Heat from a motor driver's power stage has to cross a 2.9 mm gap between the circuit board and an aluminium cover, with a resistance of 1.2 K/W at most and without pressing the board with more than 80 N. Around the common axis, the free area lies between radii of 32 and 54 mm, and between two board screws with 5.7 mm heads at a radius of 47 mm, at 45 and 135°. The gap varies with the parts' tolerances, the cover is taken off for repairs, and 1,000 units are built each year.

A gap that varies rules out a hard spacer, so the pad is a soft silicone gap filler of 3 W/m K. It starts 3.5 mm thick and is squeezed by 17% to fill 2.9 mm. At Shore 00 30 that should press with about 60 N.

The shape is a sector from 33 to 52 mm radius, 70° wide and centred at 88°, which keeps clear of both screw heads. Its area is about 980 mm², so the resistance is 0.0029 / (3 × 0.00098) = 1.0 K/W.

The corners are rounded to 3 mm, so that they don't lift or tear when the cover comes off. The pad sticks to the cover by its own tack and needs no glue.

A steel-rule die cuts it from strip: a cheap tool for a flat, soft part.

The model, in build123d:

```python
"""Thermal pad."""

import math
from build123d import *

PAD_R, PAD_OUT_R, PAD_AT, PAD_HALF, PAD_CORNER, PAD_T = 33, 52, 88, 35, 3, 3.5


def polar(radius, angle):
    return radius * math.cos(math.radians(angle)), radius * math.sin(math.radians(angle))


def sector(inner, outer, middle, half, corner):
    """Part of a ring, with rounded corners."""
    with BuildSketch() as sketch:
        Circle(outer)
        Circle(inner, mode=Mode.SUBTRACT)
        Polygon((0, 0), polar(2 * outer, middle - half), polar(2 * outer, middle + half), align=None, mode=Mode.INTERSECT)
        fillet(sketch.vertices(), corner)
    return sketch.sketch


def pad_outline():
    return sector(PAD_R, PAD_OUT_R, PAD_AT, PAD_HALF, PAD_CORNER)


with BuildPart() as pad:
    extrude(pad_outline(), PAD_T)

result = pad.part
```
